Side bumper for a quadcopter toy: it must meet walls before the two propellers on its side do. Datum: toy centre, floor z 0, x outward.

Propellers of 60 mm turn at (44, ±44), blades from z 46.6 up. Below each is a round pod, 14.1 mm across at z 31.4, narrowing upward by 1 degree a side and ending at z 38. Angles round the pod run from +x toward the toy's near end. Posts with 1.6 mm holes, 5 mm deep, stand 7.9 mm from the axis at 186 and −58 degrees, tops at z 31.4. At 66 degrees a slot exposes an edge with its underside at z 32.8 and its outer face 5.6 mm from the axis. A rib at 43 degrees offers support at z 31.4.

Wheels reach z 35 and x 66. The toy weighs 72 g and falls 1 m. The other side is the same after a half turn. Width limit 185 mm overall. No mould slides. 200,000 a year.

A bumper should bend and spring back, so it is injection moulded polypropylene. It is symmetrical front to rear, so one tool serves both sides.

The band is 3.9 mm high and 1.2 mm thick. It forms two lobes of 32 mm radius joined by a hollow waist, and passes the blade tips with about 2.5 mm to spare. It reaches x 82.9. Balls of 4.4 mm blunt its free ends; they are cored from below.

A slotted strut runs from each lobe down to an open ring on the pod. The ring is pushed on from above. Under its two ends, pegs of 1.68 mm press into the 1.6 mm holes. In its middle a barb hooks 0.6 mm under the slot's edge, with 0.25 mm of play so that it snaps home despite moulding tolerances. The rib carries the strut's root.

The band's top is at z 46.9, so it stops walls and not fingers.

The model, in CadQuery:

```python
"""Guard."""

import math
import cadquery as cq

ROTOR = 44  # each rotor axis lies this far from the middle, in x and in y
POD_R = 6.95
POD_TOP = 38
POD_DRAFT = 1
NOTCH_ANGLES = (66, 186, 306)
BRIDGE_R, BRIDGE_Z = (4.7, 5.6), 32.8  # a bridge across the back of the slot, under which the guard catches
GUARD_Z, GUARD_H, GUARD_T = 43, 3.9, 1.2
LOBE, LOBE_R, WAIST_R, GUARD_TIP = (50.3, 45.2), 32, 39, 34.5
BALL_D = 4.4
BALL_CORE = 2  # the ball ends are cored from below
STRUT_ANGLE, STRUT_W, STRUT_SLOT, STRUT_DRAFT = 58, 5, 1, 3
CLIP_Z, CLIP_H, CLIP_T, CLIP_ANGLE, CLIP_REACH, CLIP_PLAY = 31.4, 3.4, 1.6, 64, 122, 0.03
STRUT_KNEE, STRUT_POST = (29, 32.4), (36.4, 38.4)  # radius from the rotor and height of the underside
STRUT_H = 2.4
BEAD_D, BEAD_R = 3.2, 7.9  # the ends of the clip, and the posts that they stand on
DOWEL_HOLE, DOWEL_L, DOWEL_PRESS = 1.6, 4.5, 0.08  # a peg under each end is pressed into its post
BARB_W, BARB_CATCH = 2.6, 0.6  # the middle of the clip hooks under the pod's bridge
BARB_PLAY = 0.25  # between the barb's back and the bridge, once the clip is seated
BARB_Z = BRIDGE_Z - BARB_PLAY


def tan(degrees):
    return math.tan(math.radians(degrees))


def pod_radius(z):
    return POD_R + (POD_TOP - z) * tan(POD_DRAFT)


def taper(w, l, z0, z1, draft, at=(0, 0)):
    """A drafted block of w x l at z0; with a positive draft it narrows toward z1."""
    less = abs(z1 - z0) * tan(draft)
    return (
        cq.Workplane("XY", origin=(at[0], at[1], z0))
        .rect(w, l)
        .workplane(offset=z1 - z0)
        .rect(w - 2 * less, l - 2 * less)
        .loft()
    )


def post(d, z0, z1, draft):
    """A round post of diameter d at z0; with a positive draft it narrows toward z1."""
    h = abs(z1 - z0)
    return cq.Solid.makeCone(d / 2, d / 2 - h * tan(draft), h, cq.Vector(0, 0, z0), cq.Vector(0, 0, z1 - z0))


def guard_path():
    """The middle line of the band: two lobes and a waist, with straight ends."""
    (cx, cy), both = LOBE, LOBE_R + WAIST_R
    waist = cx + math.sqrt(both ** 2 - cy ** 2)
    meet = (cx + (waist - cx) * LOBE_R / both, cy - cy * LOBE_R / both)
    return (
        cq.Workplane("XY", origin=(0, 0, GUARD_Z))
        .moveTo(GUARD_TIP, cy + LOBE_R)
        .lineTo(cx, cy + LOBE_R)
        .threePointArc((cx + LOBE_R, cy), meet)
        .threePointArc((waist - WAIST_R, 0), (meet[0], -meet[1]))
        .threePointArc((cx + LOBE_R, -cy), (cx, -cy - LOBE_R))
        .lineTo(GUARD_TIP, -cy - LOBE_R)
    )


def strut_frame(way, angle=STRUT_ANGLE):
    return cq.Location((ROTOR, way * ROTOR, 0), (0, 0, 1), way * angle)


def strut_room():
    """A strut's plan, widening upward, along x from the rotor's axis."""
    return taper(40, STRUT_W, CLIP_Z, GUARD_Z, -STRUT_DRAFT, (POD_R + 20.3, 0))


def strut_lines():
    """The underside and the top of a strut, as radius and height from the clip to the band."""
    (rk, zk), (rp, zp) = STRUT_KNEE, STRUT_POST
    under = [(POD_R, CLIP_Z), (rk, zk), (rp, zp), (rp + 0.3, GUARD_Z)]
    over = [(POD_R, CLIP_Z + CLIP_H), (rk - 0.9, zk + STRUT_H), (rp - 2, zp + 1.6), (rp - 1.4, GUARD_Z)]
    return under, over


def barb_room():
    """The barb's plan, widening upward, along x from the rotor's axis."""
    return taper(3.4, BARB_W, CLIP_Z, CLIP_Z + CLIP_H, -3, (BRIDGE_R[0] + 1.6, 0))


under, over = strut_lines()
slots = (
    cq.Workplane("XY", origin=(0, 0, CLIP_Z))
    .pushPoints([((POD_R + 3 + STRUT_KNEE[0]) / 2, way * STRUT_SLOT) for way in (-1, 1)])
    .slot2D(STRUT_KNEE[0] - POD_R - 4, STRUT_SLOT)
    .extrude(GUARD_Z - CLIP_Z)
)
strut = (
    cq.Workplane("XZ")
    .polyline(under + over[::-1])
    .close()
    .extrude(STRUT_W, both=True)
    .intersect(strut_room())
    .cut(slots)
)

r0, r1 = pod_radius(CLIP_Z) + CLIP_PLAY, pod_radius(CLIP_Z + CLIP_H) + CLIP_PLAY
clip_ends = [
    cq.Location((0, 0, 0), (0, 0, 1), way * CLIP_REACH) * cq.Location((BEAD_R, 0, 0)) for way in (-1, 1)
]
clip = (
    cq.Workplane("XZ")
    .polyline([(r0, CLIP_Z), (r0 + CLIP_T - 0.1, CLIP_Z), (r0 + CLIP_T, CLIP_Z + CLIP_H), (r1, CLIP_Z + CLIP_H)])
    .close()
    .revolve(2 * CLIP_REACH, (0, 0, 0), (0, 1, 0))
    .rotate((0, 0, 0), (0, 0, 1), -CLIP_REACH)
)
for end in clip_ends:
    clip = clip.union(post(BEAD_D, CLIP_Z + CLIP_H, CLIP_Z, 1).moved(end))
clip = clip.cut(post(2 * r0, CLIP_Z, CLIP_Z + CLIP_H, POD_DRAFT))
for end in clip_ends:
    clip = clip.union(post(DOWEL_HOLE + DOWEL_PRESS, CLIP_Z, CLIP_Z - DOWEL_L, 0.5).moved(end))
clip = clip.edges("<Z").chamfer(0.35)

back, tip, hook = BRIDGE_R[1] + 0.15, BRIDGE_R[1] - BARB_CATCH, BARB_Z
barb = (
    cq.Workplane("XZ")
    .polyline([
        (r0 + 0.4, CLIP_Z),
        (back, CLIP_Z),
        (tip, hook - 0.3),
        (tip + 0.02, hook),
        (back, hook),
        (r1, CLIP_Z + CLIP_H - 0.3),
        (r0 + 0.4, CLIP_Z + CLIP_H - 0.3),
    ])
    .close()
    .extrude(BARB_W, both=True)
    .intersect(barb_room())
)

# rounds the post into the band
edge = STRUT_W / 2 + 2.2
foot = edge - math.sqrt(2 ** 2 - 0.1 ** 2)
bend = 2 * math.sin(math.radians(45))
gusset = (
    cq.Workplane("XZ", origin=(0, LOBE_R + 2, 0))
    .moveTo(-edge, GUARD_Z)
    .lineTo(edge, GUARD_Z)
    .threePointArc((edge - bend, GUARD_Z - 2 + bend), (foot, GUARD_Z - 1.9))
    .lineTo(-foot, GUARD_Z - 1.9)
    .threePointArc((bend - edge, GUARD_Z - 2 + bend), (-edge, GUARD_Z))
    .close()
    .extrude(4)
    .intersect(cq.Workplane(obj=post(2 * LOBE_R + GUARD_T, GUARD_Z, GUARD_Z - 2, 2)))
    .cut(post(2 * LOBE_R - GUARD_T, GUARD_Z, GUARD_Z - 2, -2))
)

top = (strut_frame(1) * cq.Location((STRUT_POST[0] - 0.5, 0, 0))).toTuple()[0]
bearing = math.degrees(math.atan2(top[1] - LOBE[1], top[0] - LOBE[0]))

band = cq.Sketch().trapezoid(GUARD_T, GUARD_H, 88.5).vertices(">Y").fillet(0.4)
guard = (
    cq.Workplane(cq.Plane((GUARD_TIP, LOBE[1] + LOBE_R, GUARD_Z + GUARD_H / 2), (0, 1, 0), (1, 0, 0)))
    .placeSketch(band)
    .sweep(guard_path())
)
for way in (1, -1):
    ball = (GUARD_TIP, way * (LOBE[1] + LOBE_R), GUARD_Z + GUARD_H / 2)
    lobe_frame = cq.Location((LOBE[0], way * LOBE[1], 0), (0, 0, 1), way * bearing - 90)
    guard = (
        guard.union(cq.Workplane("XY", origin=ball).sphere(BALL_D / 2, direct=(1, 0, 0)))
        .cut(post(BALL_CORE, BALL_D / 2 - 1.2, -BALL_D, -1).moved(cq.Location(ball)))
        .union(strut.val().moved(strut_frame(way)))
        .union(clip.val().moved(strut_frame(way, CLIP_ANGLE)))
        .union(barb.val().moved(strut_frame(way, NOTCH_ANGLES[0])))
        .union(gusset.val().moved(lobe_frame))
    )

result = guard
```
